- Bearing housing for the vertical shaft of a tool disc, hung under a plate.
- Plate above: 20 mm thick, with a 60 mm bore to centre the hub and four M6 threads on an 80 mm circle.
- Shaft: 25 mm journals in two sealed ball bearings, 25 x 47 x 12. A shoulder below and a circlip above hold them, 50 mm apart over their outer faces; the upper face is level with the plate's underside.
- A 2 mm sheet cover is clamped under the hub by the same four screws.
- Load: 400 N down, and up to 25 N m of tilt when the tools all hang on one side.
- Slow turning, dust from below.
- Quantity: 20 a year.

The shape is round, so it is turned from a 6061 billet, 96 mm in diameter and 50 high below its spigot.

The bearings go in from both ends against a shared collar with a 41 mm bore. Their middles are then 38 apart, the most that the shaft's 50 mm allows, and 25 N m becomes 660 N on each. The seats are 46.98, a light press for the outer rings.

A spigot of 59.98, 5 mm high, centres the hub in the plate. Spigot, bore and upper seat are cut in one chucking, so they share an axis; the lower seat follows in soft jaws. Four 6.6 mm holes run the full height on the 80 circle. Long M6 screws come up through cover and hub into the plate, and the hub needs no threads. Outside the holes 4.7 mm of wall remains, which sets the diameter.

The model, in FreeCAD:

```python
"""Magazine hub. Two 6005 bearings, one from each end; the spigot centres it in the plate above.

z runs up from the hub's lower face; the plate's underside is at z = 50.
"""

import FreeCAD as App
import Part
from FreeCAD import Vector

CLEAR = {3: 3.4, 4: 4.5, 5: 5.5, 6: 6.6, 8: 9, 10: 11, 12: 13.5, 16: 17.5}  # ISO 273 medium
HUB_D, HUB_H, HUB_SCREWS = 96, 50, [(40, 0), (0, 40), (-40, 0), (0, -40)]


def holes(spots, d, depth):
    return [Part.makeCylinder(d / 2, depth + 2, Vector(x, y, -1)) for x, y in spots]


def turned(*points):
    """Revolves (radius, z) points about z."""
    corners = [Vector(r, 0, z) for r, z in points]
    profile = Part.Face(Part.makePolygon(corners + corners[:1]))
    return profile.revolve(Vector(0, 0, 0), Vector(0, 0, 1), 360)


HUB_OUTSIDE = [(29.5, HUB_H + 5), (29.99, HUB_H + 4.5), (29.99, HUB_H), (HUB_D / 2, HUB_H), (HUB_D / 2, 0)]
HUB_BORE = [(24, HUB_H + 5), (23.49, HUB_H + 4.5), (23.49, HUB_H - 12), (20.5, HUB_H - 12), (20.5, 12), (23.49, 12), (23.49, 0.5), (24, 0)]

hub = turned(*HUB_OUTSIDE[::-1], *HUB_BORE)
hub = hub.cut(holes(HUB_SCREWS, CLEAR[6], HUB_H))

result = hub
Part.show(result)
```
